Sensors, flashers, a charging socket and a stop button look out through 80 x 80 mm windows in the 12 mm end plates of a floor cart. Each window takes a stack of units 56 mm wide and 54 mm high that reaches 75 mm behind the plate's inner face. Two 5.5 mm holes run up through the stack, 29 mm apart and 45 mm behind that face. Design what holds the stack, with its top 2 mm below the window's upper edge. It weighs well under 1 kg but gets knocks and hard pushes from the front, and must come out from below for service. 150 a year.

An angle does the whole job: one leg is welded flat to the end plate above the window, and the stack hangs under the other. It is S235, 80 x 80 x 6 mm, sawn to 70 mm, so no bending is needed.

The 80 mm leg covers the full 75 mm depth of the units, which lie flat against it and can't tip when someone hits the button. A length of 70 mm leaves 7 mm on either side of the 56 mm stack.

The two holes are tapped M5 through the leg, 29 mm apart and 45 mm from the heel. Screws come up from below through the stack, so no nut has to be held behind the plate, and 6 mm of thread is more than one diameter.

The part in build123d (millimetres):

```python
"""Window bracket."""

from build123d import *

BRACKET, BRACKET_T, BRACKET_HOLES, BRACKET_AT = 80, 6, 29, 45
SIDES = (-1, 1)
CUT = Mode.SUBTRACT
UPRIGHT = (Align.CENTER, Align.CENTER, Align.MIN)


def rod(d, z0, z1, mode=Mode.ADD):
    with Locations((0, 0, min(z0, z1))):
        Cylinder(d / 2, abs(z1 - z0), align=UPRIGHT, mode=mode)


def slab(length, width, z0, z1, at=(0, 0), mode=Mode.ADD):
    with Locations((*at, min(z0, z1))):
        Box(length, width, abs(z1 - z0), align=UPRIGHT, mode=mode)


def pair(span, y=0, x=0):
    return [(x + s * span / 2, y) for s in SIDES]


def angle_bar(length, leg, wall):
    """An angle along X, its heel on the axis and its legs toward +Y and +Z."""
    with BuildPart() as section:
        slab(length, leg, 0, wall, (0, leg / 2))
        slab(length, wall, 0, leg, (0, wall / 2))
    return section.part


section = angle_bar(70, BRACKET, BRACKET_T)
with BuildPart() as bracket:
    add(section)
    with Locations(*pair(BRACKET_HOLES, BRACKET_AT)):
        rod(5, 0, BRACKET_T, CUT)

result = bracket.part
```
